A transit case hangs by its lid under a drone, with 68 kg of cargo in its tub. Datum: middle of the tub's rim, z = 0 on top.

1. The rim's outline is 580 x 432 mm, with 42 mm corner radii. A foam gasket, 4.5 mm thick when squeezed, lies on it.
2. M8 lifting eyes stand on the lid at x = ±190, y = ±110. Fixed guides above end at z = 78.
3. Cargo and the eyes' fittings need 55 mm of height above the rim.
4. Four latches draw on the long walls at x = ±190. Each pulls down with 175 N in flight and 875 N in a touchdown at 1 m/s. Their seats take two screws each, 43 mm up the wall from the gasket's top and 52 mm apart.
5. Stiffening angles are riveted inside the long walls, 14 mm up, at x = ±174 and ±206.
6. It must shed rain. 120 a year.

A large shallow shell at 120 a year suits vacuum forming, which needs only a one-sided tool. I take ASA, which stands sunlight, with a 5 mm wall. Forming stretches the sheet to about one and a half times its area, so it starts 8 mm thick. The walls lean 3 degrees so that the lid leaves its tool, and the bend at the top has a 10 mm inside radius, where the sheet would otherwise thin.

The top is at z = 76, which keeps 2 mm under the guides and leaves 71 mm of height inside. Round the foot a flat flange presses on the gasket. From there a skirt hangs 20 mm down outside the rim, 2 mm clear of it, so rain drips off beyond the joint.

Four 9 mm holes take the eyes, whose pull must be spread by fittings inside. With a 3 mm wall I estimate 16 MPa in flight, against a strength of 40. At five times the load, in the 1 m/s touchdown, that becomes 80 MPa, twice the strength: such a lid would not hold, and could drop the tub with its cargo.

So the wall is 5 mm thick. The stress comes from bending and falls with the square of the thickness, so the touchdown then gives 80 x (3/5)² = 29 MPa. The added 2 mm lie on the inside, and at the flange on top, clear of the latches, and weigh about 0.85 kg.

Of the fittings' designer I ask rivets 2 mm longer for the angles, and screws of 19 mm instead of 16 for the latch seats. The eyes' 13 mm threads reach 6 mm past the wall and a 2 mm fitting, so they need thin M8 nuts, 4 mm high.

CAD program (build123d, mm):

```python
"""Case lid."""

from math import cos, radians, sin, tan
from build123d import *

CLEAR = {3: 3.4, 4: 4.5, 5: 5.5, 6: 6.6, 8: 9}  # ISO 273 medium
RIVET_HOLE = 4.1
GASKET_T = 4.5
HOOK_X = 190
HOOK_Y = 110
CASE_CORE = (248, 174)
CASE_R = 25  # inside the wall's foot
CASE_T = 5  # as formed; 3 would break in a touchdown
CASE_DRAFT = 3
CASE_LID_H = 76
CASE_SLOPE = tan(radians(CASE_DRAFT))
CASE_LID_LINE = [(0, CASE_LID_H - CASE_T), (CASE_R - (CASE_LID_H - CASE_T - GASKET_T) * CASE_SLOPE, CASE_LID_H - CASE_T),
                 (CASE_R, GASKET_T), (44, GASKET_T), (45.2, GASKET_T - 20)]
CASE_LID_RADII = (10, 2, 3)  # the second stays below the latches' seats
PAD_RIB_Y = 26
KEEPER_SCREW_X = 43
RIM_AT = 14
RIM_PITCH = 32
CUT = Mode.SUBTRACT


def polar(r, angle):
    return r * cos(radians(angle)), r * sin(radians(angle))


def corners(x, y):
    return [(x, y), (x, -y), (-x, -y), (-x, y)]


def above(points, z):
    return [Pos(x, y, z) for x, y in points]


def below(points, z):
    return [Pos(x, y, z) * Rot(180, 0, 0) for x, y in points]


def each(frames, places):
    return [frame * place for frame in frames for place in places]


TURNS = [Location(), Rot(0, 0, 180)]  # the rear half is the front half turned round
PADS = each(TURNS, [Pos(x, CASE_CORE[1]) for x in (HOOK_X, -HOOK_X)])
CASE_SKIN = CASE_R + CASE_T / cos(radians(CASE_DRAFT))
UPRIGHT = Plane((0, 0, 0), (0, 0, 1), (0, 1, 0)).location  # x up a wall, z out of it
LID_WALL = Pos(0, CASE_SKIN, GASKET_T) * Rot(CASE_DRAFT, 0, 0) * UPRIGHT
LID_PADS = each(PADS, [LID_WALL])
HANDLES = each(TURNS[::-1], [Pos(0, CASE_CORE[1])])
LID_RIMS = each(HANDLES, [LID_WALL * Pos(RIM_AT, 0, -CASE_T) * Rot(0, 180, 0)])
KEEPER_SCREWS = below([(KEEPER_SCREW_X, s * PAD_RIB_Y) for s in (1, -1)], -CASE_T)
RIM_RIVETS = below([(0, pad + y) for pad, y in corners(HOOK_X, RIM_PITCH / 2)], -CASE_T)  # behind the latches and their catches


def pierce(places, d, reach=6):
    """A hole through the sheets at each place."""
    with Locations(*places):
        Cylinder(d / 2, 2 * reach, mode=CUT)


def block(at, size, mode=Mode.ADD, r=0, draft=0):
    """A box that stands on a point, its upright edges rounded; it hangs from the point if its height is negative."""
    with BuildSketch(Plane(origin=at)) as base:
        RectangleRounded(size[0], size[1], r) if r else Rectangle(size[0], size[1])
    return extrude(base.sketch, size[2], taper=draft, mode=mode)


def outline(points, radii=()):
    """A polygon with a radius at each corner, 0 for none."""
    turn = sum(a[0] * b[1] - b[0] * a[1] for a, b in zip(points, [*points[1:], points[0]]))
    with BuildSketch(mode=Mode.PRIVATE) as shape:
        Polygon(*(points if turn > 0 else points[::-1]), align=None)
        for point, r in zip(points, radii):
            if r:
                fillet(shape.vertices().sort_by_distance((*point, 0))[0], r)
    return shape.sketch


def bent_section(line, t, radii):
    """The section of a sheet that lies to the left of a line, with these inside radii at its bends."""
    ways = [(Vector(b) - Vector(a)).normalized() for a, b in zip(line, line[1:])]
    lefts = [Vector(-w.Y, w.X) for w in ways]
    mitres = [lefts[0], *[(a + b) / (1 + a.dot(b)) for a, b in zip(lefts, lefts[1:])], lefts[-1]]
    back = [(x + t * m.X, y + t * m.Y) for (x, y), m in zip(line, mitres)]
    to_left = [a.cross(b).Z > 0 for a, b in zip(ways, ways[1:])]
    near = [r + t * left for r, left in zip(radii, to_left)]
    far = [r + t * (not left) for r, left in zip(radii, to_left)]
    return outline([*line, *back[::-1]], [0, *near, 0, 0, *far[::-1], 0])


def pan(section, core, z, t):
    """A section led round a rectangle of corner centres, with the flat middle t thick above z."""
    for k, (x, y) in enumerate([core, core[::-1]] * 2):
        turn = Rot(0, 0, 90 * k)
        side = turn * Pos(x, y) * (Plane.XZ * section)
        extrude(side, 2 * y, dir=(*polar(1, 90 * k - 90), 0))
        revolve(side, Axis((turn * Pos(x, y)).position, (0, 0, 1)), 90)
    block((0, 0, z), (2 * core[0], 2 * core[1], t))


with BuildPart() as lid:
    pan(bent_section(CASE_LID_LINE, CASE_T, CASE_LID_RADII), CASE_CORE, CASE_LID_H - CASE_T, CASE_T)
    pierce(each(LID_PADS, KEEPER_SCREWS), CLEAR[4])
    pierce(each(LID_RIMS, RIM_RIVETS), RIVET_HOLE)
    pierce(above(corners(HOOK_X, HOOK_Y), CASE_LID_H), CLEAR[8])

result = lid.part
```
